The right-hand upright of a robot's waist, which carries one end of the axis about which the trunk bows.

- Datum: the bow axis; y to the rear, z up.
- Foot: screwed to the edge of a 12 mm turntable whose top is at z = -114. At z = -120 the edge has M5 threads at y = 0 and ±18, and 5 mm dowels at y = ±29.
- Bearing 20 x 32 x 7 mm, entered from the inner side; the shaft runs on through the upright.
- Angle sensor on the outer face: 40 mm body, two M3 screws at y = ±25. Its 3 mm cable comes from the inner side, near z = -75.
- Side cover: M4 screws at (-43, -43) and (27, -46).
- Bearing loads: 580 N vertical, 280 N fore and aft, 150 N sideways.
- Room: the chest's floor passes 36 mm from the axis, tilting from 5 degrees back to 45 forward.
- 10 a year.

One flat plate can hold bearing, sensor and cover, so the cheek is milled from 10 mm aluminium 6061-T6 in two set-ups.

The bearing seat is 7 mm deep from the inner face. Behind it a 30 mm hole lets the shaft through and leaves a lip, 1 mm wide, that stops the outer ring.

Sideways load bends the plate most at the 34 mm cable hole, 74 mm below the axis, where 38 of 72 mm remain: 150 x 74 / (38 x 10² / 6) = 18 MPa. The fore-and-aft load tries to turn the foot. Its dowels stand 58 mm apart and take 280 x 120 / 58 = 580 N each from this, and 290 N each of the vertical load, so the screws only clamp.

The top ends 26 mm above the axis and is 32 mm wide there. Its front corner comes to 30 mm from the axis in the chest's direction at full bow, inside the 36 mm allowed. A shoulder at the front reaches out to the cover's forward screw.

The rear edge runs upright at y = 36 as far as z = 0, and only then slants to the top. A slant from z = -20 would pass the sensor's rear M3 thread 2.1 mm from its centre, and leave 2.1 - 1.5 = 0.6 mm of metal, which the tap or the screw can break out. From z = 0 it passes 8.7 mm from the centre, which leaves 8.7 - 1.5 = 7.2 mm beside the thread, and stays clear of the chest.

The model, in CadQuery:

```python
"""Sensor cheek, drawn flat: x is the brief's y, y is the brief's z, and z runs inward from the outer face."""

import cadquery as cq

CLEAR = {1.6: 1.8, 2: 2.4, 2.5: 2.9, 3: 3.4, 4: 4.5, 5: 5.5, 6: 6.6, 8: 9}
LEAD_IN = 0.4
SLIP = 0.02
TIGHT = 0.02
CORNER = 3.5  # inside radius that a 6 mm cutter leaves
B6804 = {"name": "6804", "bore": 20, "d": 32, "width": 7, "inner": 23.8, "outer": 24}
CHEEK_PIN = (5, 20)
YAW_FACE = 10
YAW_BOSS = (83, 1, 4)
POST_TOP = 644
HOOP_THICK = 3
TOP_PLATE_Z = POST_TOP + HOOP_THICK
TOP_PLATE_THICK = 12
YAW_RING = (55, 120, 15)
YAW_GEAR_Z = TOP_PLATE_Z + TOP_PLATE_THICK + YAW_RING[2] + YAW_BOSS[1]
TURNTABLE, TURNTABLE_Z, TURNTABLE_SCREWS, TURNTABLE_PINS = (120, 78, 12), YAW_GEAR_Z + YAW_FACE + YAW_BOSS[2], (-18, 0, 18), (-29, 29)
WAIST_Z = 815
CHEEK_THICK = 10
WHEEL_NOSE = (29, 68)
COVER_SCREWS = ((-43, -43), (27, -46))

ENCODER = (40, 14, 50)
CHEEK_FOOT = TURNTABLE_Z - WAIST_Z

rear = [(36, 0), (16, 26)]  # the slant starts level with the axis, to leave metal beside the sensor's rear thread
waist = (-36, -74)

part = (
    cq.Workplane("XY")
    .polyline([(-36, CHEEK_FOOT), (36, CHEEK_FOOT), *rear, (-16, 26), (-50, -30), (-50, -54), waist])
    .close()
    .extrude(CHEEK_THICK)
)
part = part.edges("|Z").filter(lambda e: abs(e.Center().y - waist[1]) > 1).fillet(3)
part = part.edges(cq.selectors.NearestToPointSelector((*waist, CHEEK_THICK / 2))).fillet(CORNER)

# A bore with its lead-in chamfer.
part = (
    part.faces(">Z")
    .workplane(origin=(0, 0, 0))
    .cboreHole(WHEEL_NOSE[0] + 1, B6804["d"] - TIGHT, B6804["width"])
    .faces(">Z")
    .edges(cq.selectors.NearestToPointSelector((0, 0, CHEEK_THICK)))
    .chamfer(LEAD_IN)
)

part = (
    part.faces(">Z")
    .workplane(origin=(0, 0, 0))
    .pushPoints([(y, CHEEK_FOOT + TURNTABLE[2] / 2) for y in TURNTABLE_SCREWS])
    .hole(CLEAR[5])
    .pushPoints([(y, CHEEK_FOOT + TURNTABLE[2] / 2) for y in TURNTABLE_PINS])
    .hole(CHEEK_PIN[0] + SLIP)
    .pushPoints([(0, -74)])
    .hole(34)
    .pushPoints(COVER_SCREWS)
    .hole(4)
    .pushPoints([(ENCODER[2] / 2, 0), (-ENCODER[2] / 2, 0)])
    .hole(3)
)

result = part
```
